Under a bench centrifuge's deck, this ring carries lid switches and lock; x,y run from the rotor axis (y rearward), depths from the deck's screw posts at (0,94.5), (±79,73), (±92,35), (±74,-62), (-36,-88) and (23.7,-93.6). It clears a bowl of radius 88.6 mm, shuts the saddles of 3 mm pivot pins, 12 mm long at (±50,93) and 28 mm at (0,-93.5), clears the 20 mm latch and 4 mm lid lugs on them, and backs a 9 N latch spring at y=-90.2, 6.9 mm deep, and 2.6 N springs on 3 mm pins at (±88.2,55.7) and (±84.7,65.2), the first pair pressing microswitches screwed 12.4 mm deep. From (10.5,-94.5), 14° rearward, runs a 3.8x1 mm bolt, 9.3 mm deep, loaded sideways with 40 N, then solenoid screws at 35 and 45 mm, a release cord at 52 and a microswitch at 60; 3,000 yearly, up to 40 °C.

One moulding can close the pin saddles, seat the springs and hold the lock, which keeps these places true to each other. I make it in ABS as a flat ring 3 mm thick and 196 mm across, with a bore of radius 88.9 mm that passes the bowl by 0.3 mm.

Low blocks on top stop each pivot pin endways with 0.3 mm of play at each end. The lid pins' stems pass through 3.5 mm holes, and their springs stand on the ring around them. Screws on both sides of each pair take the 2 x 2.6 = 5.2 N. A wall hanging behind the latch backs its spring.

The bolt runs under a forked guide and over a stirrup. The sideways 40 N tries to twist it between the two, so two webs tie them together. Steel blades reaching down through the ring open the stirrup and the cord's eye, which saves slides at 14°. Only the lid switches' seats and screw holes need slides. Their bosses are hollowed from above against sinking.

Two corners come close to the mould's steel. The pivot pins' stops are 1.2 mm thick, which lets the latch pin's right-hand one clear the stirrup's blade by 0.14 mm; at 1.6 mm it would overhang the blade by 0.25 mm and catch. The bore's core runs down past the lid switches' bosses and trims the front ones. If it ended level with the bolt's guide, the foot of each would stand 0.15 mm into it and catch too.

CAD program (CadQuery, mm):

```python
"""Tray. z runs up from the bench; the brief's depths count down from TRAY_TOP, where the deck's screw posts end."""

import math
import cadquery as cq

LID = (94, -94, 94, 380, 380, 46, 46)
DRAFT = 0.6
PIVOT_Z = 177
HINGE_X = 50
HINGE_Y = 93
HINGE_SLOT = 6
HINGE_PIN, LATCH_PIN = 12, 28
LATCH_Y = -93.5
LATCH_W = 20
TAIL_END = -14
PIN_ANGLES = (14, 27)
PIN_END = 168.5
PIN_STEM = 3
TRAY_TOP, TRAY_T, TRAY_R, TRAY_OUT, SPRING_SEAT_Y = 175.4, 3, 88.9, 4, -90.2
SWITCH_T, SWITCH_PITCH, SWITCH_PLUNGER, SWITCH_FREE, SWITCH_PRESSED, SWITCH_BOSS = 5.3, 13, 2.8, 7.2, 1.7, 8
LOCK_TIP, LOCK_TURN, LOCK_AXIS, LOCK_STROKE = (10.5, -94.5), 14, 6.3, 4
PUSH_PIN = 11
BOLT_T = 1
BOLT_PLAY = 0.15
SENSE_PRESSED = 2
LOCK_REACH = 40
LOCK_TRAY_SCREW = (13, -2.3)
BOLT_NOSE = (-0.2, 3.6)
GUIDE, STIRRUP, CORD_EYE = (1.5, 4.2, -3, 5.3), (6.5, 8.5, -3, 5.3), (51.5, 53.5, -9.2, -4.2)
GUIDE_WEBS = [(GUIDE[1], STIRRUP[0], *across) for across in ((GUIDE[2], BOLT_NOSE[0] - 2 * BOLT_PLAY), (BOLT_NOSE[1] + 2 * BOLT_PLAY, GUIDE[3]))]
PILOT, CLEAR, BOSS = 2.3, 3.2, 6.4


def tan(degrees):
    return math.tan(math.radians(degrees))


def polar(r, degrees, x=0, y=0):
    return x + r * math.cos(math.radians(degrees)), y + r * math.sin(math.radians(degrees))


def on_lid_corner(degrees, inset):
    """A place on the lid's rear right corner, so far inside its edge."""
    half, side_r, corner_r = LID[0], LID[3], LID[5]
    centre = (half - side_r + math.sqrt(2 * (side_r - corner_r) ** 2 - (side_r - half) ** 2)) / 2
    return polar(corner_r - inset, degrees, centre, centre)


PINS = [(side * x, y) for x, y in (on_lid_corner(a, 1.4) for a in PIN_ANGLES) for side in (-1, 1)]  # the first two press switches
SWITCH_Y, SWITCH_Z = PINS[0][1] - SWITCH_PLUNGER, PIN_END + SWITCH_PRESSED - SWITCH_FREE
SWITCH_WALL_X = PINS[1][0] - SWITCH_T / 2
TRAY_UNDER = TRAY_TOP - TRAY_T
LOCK_LINE, LOCK_Z = cq.Location((*LOCK_TIP, 0), (0, 0, 1), LOCK_TURN), TRAY_UNDER - LOCK_AXIS
SENSE = LOCK_REACH + PUSH_PIN + LOCK_STROKE - SENSE_PRESSED + SWITCH_FREE  # screw line of the switch that reads the bolt
LOCK_SCREWS = [polar(LOCK_REACH + d, LOCK_TURN, *LOCK_TIP) for d in (-5, 5)]
TRAY_SCREWS = [(0, 94.5), (-79, 73), (79, 73), (-92, 35), (92, 35), (-74, -62), (74, -62), (-36, -88), (LOCK_LINE * cq.Location((*LOCK_TRAY_SCREW, 0))).toTuple()[0][:2]]


def plan(z, inset=0):
    """The lid's four flat arcs with round corners, moved in by inset, at height z."""
    half, side_r, corner_r = LID[0], LID[3], LID[5]
    start = math.degrees(math.acos((side_r - half) / (side_r - corner_r) / math.sqrt(2))) - 45  # where side and corner meet
    x, y = on_lid_corner(start, inset)
    m = on_lid_corner(45, inset)[0]
    edge = half - inset
    return (
        cq.Workplane("XY", origin=(0, 0, z))
        .moveTo(x, -y)
        .threePointArc((edge, 0), (x, y))
        .threePointArc((m, m), (y, x))
        .threePointArc((0, edge), (-y, x))
        .threePointArc((-m, m), (-x, y))
        .threePointArc((-edge, 0), (-x, -y))
        .threePointArc((-m, -m), (-y, -x))
        .threePointArc((0, -edge), (y, -x))
        .threePointArc((m, -m), (x, -y))
        .close()
    )


def post(d, root, tip, draft=DRAFT):
    """A round post or core pin along z, d across at its tip and wider toward its root."""
    radii = (d / 2 + abs(tip - root) * tan(draft), d / 2)
    cone = cq.Solid.makeCone(*radii[::1 if tip > root else -1], abs(tip - root), cq.Vector(0, 0, min(root, tip)))
    return cq.Workplane(obj=cone)


def rib(x0, x1, y0, y1, root, tip, draft=DRAFT):
    """A rib or steel blade along z, of these sizes at its tip and wider toward its root."""
    grow = 2 * abs(tip - root) * tan(draft)
    width, depth = abs(x1 - x0), abs(y1 - y0)
    return (
        cq.Workplane("XY", origin=((x0 + x1) / 2, (y0 + y1) / 2, root))
        .rect(width + grow, depth + grow)
        .workplane(offset=tip - root)
        .rect(width, depth)
        .loft(ruled=True)
    )


def on_lock_line(part):
    """A part drawn along x, put in its place on the lock's line."""
    return cq.Workplane(obj=part.val().moved(LOCK_LINE))


def tray_cores():
    """Blades reach through the tray and open its two loops, for the bolt and the release cord; pins hollow the lid switches' bosses."""
    eyes = ((STIRRUP, BOLT_NOSE[0] - BOLT_PLAY, BOLT_NOSE[1] + BOLT_PLAY), (CORD_EYE, CORD_EYE[2] + 1.6, CORD_EYE[3] - 1.6))
    blades = [on_lock_line(rib(loop[0] - 0.5, loop[1] + 0.5, *across, TRAY_TOP, LOCK_Z - BOLT_T / 2 - 0.1)) for loop, *across in eyes]
    pins = [
        post(3, TRAY_TOP, SWITCH_Z + 3.2).translate((side * (SWITCH_WALL_X - SWITCH_BOSS / 2), SWITCH_Y + dy, 0))
        for side in (-1, 1)
        for dy in (-SWITCH_PITCH / 2, SWITCH_PITCH / 2)
    ]
    return blades + pins


# A ring under the deck, which shuts the saddles, seats the springs and carries the switches and the lock
low = PIVOT_Z + TAIL_END
deck = cq.Workplane("XY", origin=(0, 0, TRAY_UNDER))
tray = (
    plan(TRAY_UNDER, -TRAY_OUT)
    .extrude(TRAY_T)
    .cut(deck.center(0, SPRING_SEAT_Y - 10).rect(LATCH_W + 1.2, 20).extrude(TRAY_T))
    .cut(deck.pushPoints([(-HINGE_X, HINGE_Y), (HINGE_X, HINGE_Y)]).rect(HINGE_SLOT, 12).extrude(TRAY_T))
)
for places, d in ((TRAY_SCREWS, CLEAR), (PINS, PIN_STEM + 0.5), (LOCK_SCREWS, 2.4)):
    tray = tray.cut(cq.Workplane("XY", origin=(0, 0, TRAY_UNDER)).pushPoints(places).circle(d / 2).extrude(TRAY_T))

# Seat of the latch spring
tray = tray.union(rib(-15, 6, SPRING_SEAT_Y + 0.1, -TRAY_R + 0.5, TRAY_UNDER, low))
for x in (-3.5, 3.5):
    tray = tray.union(rib(x - 0.6, x + 0.6, SPRING_SEAT_Y - 1, SPRING_SEAT_Y + 0.5, TRAY_UNDER, low))

# The bolt runs under a forked guide and over a stirrup, which two webs tie together; bosses for the switch that reads it
lock = rib(*GUIDE, TRAY_UNDER, low)
for block in (STIRRUP, CORD_EYE, *GUIDE_WEBS):
    lock = lock.union(rib(*block, TRAY_UNDER, low))
lock = lock.cut(rib(0, GUIDE[1] + 1, BOLT_NOSE[0] - BOLT_PLAY, BOLT_NOSE[1] + BOLT_PLAY, low, LOCK_Z + BOLT_T / 2 + 0.3))
tray = tray.union(on_lock_line(lock))
for dy in (-SWITCH_PITCH / 2, SWITCH_PITCH / 2):
    place = (SENSE, SWITCH_PLUNGER + dy, 0)
    tray = tray.union(on_lock_line(post(BOSS, TRAY_UNDER, LOCK_Z + SWITCH_T / 2).translate(place)))
    tray = tray.cut(on_lock_line(post(PILOT, LOCK_Z, TRAY_TOP, 0.3).translate(place)))

# End stops of the three pivot pins, thin enough for the latch pin's right one to clear the stirrup's blade
for x, y, length in ((-HINGE_X, HINGE_Y, HINGE_PIN), (HINGE_X, HINGE_Y, HINGE_PIN), (0, LATCH_Y, LATCH_PIN)):
    stops = [(x + s * (length / 2 + 0.9), y - math.copysign(1, y)) for s in (-1, 1)]
    tray = tray.union(
        cq.Workplane("XY", origin=(0, 0, TRAY_TOP)).pushPoints(stops).box(1.2, 3.5, 3, centered=(True, True, False))
    )

# Bosses for the lid switches
for side in (-1, 1):
    for y in (SWITCH_Y - SWITCH_PITCH / 2, SWITCH_Y + SWITCH_PITCH / 2):
        tray = tray.union(rib(side * (SWITCH_WALL_X - SWITCH_BOSS), side * (SWITCH_WALL_X + 1), y - 3, y + 3, TRAY_UNDER, SWITCH_Z - 3.2))
    tray = tray.cut(
        cq.Workplane("XY", origin=(side * (SWITCH_WALL_X + 1), SWITCH_Y, TRAY_UNDER - 20)).box(2, 20, 20, centered=(True, True, False))
    )
    tray = tray.cut(
        cq.Workplane("YZ", origin=(side * SWITCH_WALL_X, 0, 0))
        .pushPoints([(SWITCH_Y - SWITCH_PITCH / 2, SWITCH_Z), (SWITCH_Y + SWITCH_PITCH / 2, SWITCH_Z)])
        .circle(PILOT / 2)
        .extrude(SWITCH_BOSS + 1, both=True)
    )

# The bore's core runs down past the lid switches' bosses
for core in (post(2 * TRAY_R, SWITCH_Z - 4, TRAY_TOP), *tray_cores()):
    tray = tray.cut(core)

result = tray
```
